This shaft carries a track sprocket and takes its torque from a gear motor. All positions run outward from the motor's face.

- Motor: hollow output, 28 mm bore, 46 mm deep behind the face, with a keyway for an 8 × 7 mm key.
- Two taper roller bearings, 40 × 68 × 19 mm, stand back to back in a housing. Their inner rings lie at 17 to 36 mm and 57 to 76 mm. An M40 × 1.5 lock nut, 9 mm wide, sets them from the motor's side.
- A 50 mm lip seal sits at 78 to 86 mm, where the housing ends.
- The sprocket hub's back is at 106 mm. It has a recess of 86 mm, 3 mm deep, and twelve M5 clearance holes on a 70 mm circle.

Peak torque is 293 N m. The track's 2.0 kN pull and up to 1.8 kN of weight act at 72 mm. Mud and water stand outside the seal. Eighty a year.

Torque decides this shaft, because the track's load acts almost over the outer bearing. The weakest place is the 28 mm stub: 16 × 293 / (π × 0.028³) = 68 MPa before the key seat is counted. The 40 mm key presses on its seat with about 160 MPa. That calls for 42CrMo4, turned from bar.

The diameters rise outward from 28 to 40 to 50 mm, so everything slides on from the motor's end. The outer bearing's ring is a press fit against the 50 mm shoulder. The inner one has a sliding fit, so that the lock nut can set the pair. The 50 mm step is also the seal's running surface. Left as turned it would leak, and mud would groove it, so under the seal it must be induction hardened to at least 55 HRC and plunge ground to Ra 0.2 to 0.8 µm.

The flange is one piece with the shaft. It is 85.9 mm across and 15 mm thick, and centres the hub in its recess. Twelve M5 threads share 293 / 0.035 = 8.4 kN, or 700 N each.

The part in build123d (millimetres):

```python
"""Sprocket shaft. z runs outward along its axis, and the motor's face is at z = 210."""

import math
from build123d import *

def sin(degrees):
    return math.sin(math.radians(degrees))


def cos(degrees):
    return math.cos(math.radians(degrees))


def polar(radius, degrees, about=(0, 0)):
    return about[0] + radius * cos(degrees), about[1] + radius * sin(degrees)


def circle_of(count, diameter, start=0, about=(0, 0)):
    return [polar(diameter / 2, start + 360 * k / count, about) for k in range(count)]


TAPER = {"30202": (15, 35, 11.75, 10), "30204": (20, 47, 15.25, 12), "32005": (25, 47, 15, 11.5),  # bore, outside, width, cup width
         "32008": (40, 68, 19, 14.5), "32010": (50, 80, 20, 15.5)}
KEY = {12: (4, 4, 2.5), 14: (5, 5, 3), 16: (5, 5, 3), 18: (6, 6, 3.5), 25: (8, 7, 4), 28: (8, 7, 4), 40: (12, 8, 5), 50: (14, 9, 5.5)}  # DIN 6885: width, height, depth in the shaft
LEAD_IN = 0.5  # chamfer on shaft ends and bore mouths
TIGHT = 0.03
DOWEL_FIT = 0.02
PILOT_PLAY = 0.1  # of a flange in its recess
SLIP = 0.03  # a sliding seat's play, taken off the shaft
TRACK_MOTOR_X = 210
TRACK_STUB = 28
TRACK_STUB_L = 46
TRACK_KEY_L = 40
DRIVE_CUPS = (246, 267)
SHAFT_FLANGE_X = 304
HUB_X = 316
HUB_SCREWS = circle_of(12, 70)


def facing(origin, out, across):
    """A frame at origin whose z points along out and whose x along across."""
    return Plane(origin, across, out).location


def top(z):
    return Pos(0, 0, z)


def pad(sketch, z0, z1, frame=Location(), mode=Mode.ADD):
    """Extrudes a sketch from z0 to z1 of a frame."""
    extrude(frame * top(z0) * sketch, z1 - z0, dir=Plane(frame).z_dir, mode=mode)


def pocket(sketch, z0, z1, frame=Location()):
    pad(sketch, z0, z1, frame, Mode.SUBTRACT)


def chamfered(profile):
    """The points (diameter, z) of a profile whose corners are (diameter, z) or (diameter, z, chamfer)."""
    points = []
    for before, here, after in zip(profile[-1:] + profile, profile, profile[1:] + profile[:1]):
        corner = Vector(here[0] / 2, here[1])
        points += [corner + (Vector(n[0] / 2, n[1]) - corner).normalized() * here[2] for n in (before, after)] if len(here) > 2 else [corner]
    return [(2 * p.X, p.Y) for p in points]


def turned(*profile, frame=Location(), spots=((0, 0),), mode=Mode.ADD):
    solid = Solid.revolve(Face(Wire.make_polygon([(d / 2, 0, z) for d, z in chamfered(profile)])), 360, Axis.Z)
    add([frame * Pos(*spot) * solid for spot in spots], mode=mode)


def bored(frame, spots, *wall):
    """Holes that enter a frame's plane; wall lists (diameter, depth) from the mouth inward."""
    profile = [(0, -wall[0][1]), *[(d, -depth, *edge) for d, depth, *edge in wall]] + ([(0, -wall[-1][1])] if wall[-1][0] else [])
    turned(*profile, frame=frame, spots=spots, mode=Mode.SUBTRACT)


def drilled(frame, spots, d, depth):
    bored(frame, spots, (d, 0), (d, depth))


def key_frame(shaft, z, turn=0):
    """The floor of a key seat on a shaft along z: x runs along the shaft, z points outward."""
    return Rot(0, 0, turn) * facing((shaft / 2 - KEY[shaft][2], 0, z), (1, 0, 0), (0, 0, 1))


def key_shape(shaft, length, tight=0):
    with BuildSketch(mode=Mode.PRIVATE) as sketch:
        SlotOverall(length, KEY[shaft][0] - tight)
    return sketch.sketch


def key_seats(shaft, z, length, turns=(0,), tight=DOWEL_FIT):
    for turn in turns:
        pocket(key_shape(shaft, length, tight), 0, 2 * KEY[shaft][1], key_frame(shaft, z, turn))


DRIVE_CONES = (DRIVE_CUPS[0] - TAPER["32008"][2], DRIVE_CUPS[1] + TAPER["32008"][2])
DRIVE_THREAD, STUB_END = (214, DRIVE_CONES[0] + 1), TRACK_MOTOR_X - TRACK_STUB_L + 1
DRIVE_KEY_X = STUB_END + 3 + TRACK_KEY_L / 2

with BuildPart() as shaft:
    turned((0, STUB_END), (TRACK_STUB - SLIP, STUB_END, 1), (TRACK_STUB - SLIP, DRIVE_THREAD[0]), (40 - SLIP, DRIVE_THREAD[0], 1.2), (40 - SLIP, DRIVE_CUPS[1] - 1), (40 + TIGHT, DRIVE_CUPS[1]),
           (40 + TIGHT, DRIVE_CONES[1]), (50, DRIVE_CONES[1], 1), (50, SHAFT_FLANGE_X), (86 - PILOT_PLAY, SHAFT_FLANGE_X, LEAD_IN), (86 - PILOT_PLAY, HUB_X + 3, LEAD_IN), (0, HUB_X + 3))
    drilled(top(HUB_X + 3), HUB_SCREWS, 5, HUB_X + 3 - SHAFT_FLANGE_X)
    key_seats(TRACK_STUB, DRIVE_KEY_X, TRACK_KEY_L)

result = shaft.part
```
